A control cabinet of about 120 kg must stand clear of the floor, because its cables leave at the front and run back underneath. Two skids, one near each side, join a 5 mm sole plate, 690 mm from back to front, to the cabinet's 2 mm sheet floor, whose underside lies 105 mm above the ground from the back to 86 mm short of the sole's front edge; from there the floor slopes up to the door's sill. Both joints are welded. With two in each cabinet, 80 are needed a year.

The gap between sole and floor is 100 mm, which is a standard height of box section. I saw the skid from 100 × 50 × 3 mm S235 tube, set on edge, and it needs no other work.

Its length is 686 mm, so it ends 2 mm inside the sole at each end and leaves a ledge there. The floor lies on it for about 600 mm; the front 84 mm stand free under the slope, and are welded to the sole only. The 50 mm width stands firmly while the cabinet is being welded, and leaves the space between the skids to the cables.

Load is no issue: half of 120 kg is about 600 N on two upright walls. The 3 mm wall is chosen for welding, as it lies between the 2 mm floor and the 5 mm sole.

The part in OpenSCAD (millimetres):

```openscad
// Cabinet skid.

$fn = 96;

eps = 0.01;

CAB_D = 690;
SKID = [50, 100, 3];  // width, height, wall
SKID_L = CAB_D - 4;

module rect(w, h, r) {
    offset(r = r)
        square([w - 2 * r, h - 2 * r], center = true);
}

module box_tube(w, h, wall, length) {
    difference() {
        linear_extrude(length)
            rect(w, h, 2 * wall);
        translate([0, 0, -eps])
            linear_extrude(length + 2 * eps)
                rect(w - 2 * wall, h - 2 * wall, wall);
    }
}

module cabinet_skid() {
    rotate([90, 0, 90])
        box_tube(SKID[0], SKID[1], SKID[2], SKID_L);
}

cabinet_skid();
```
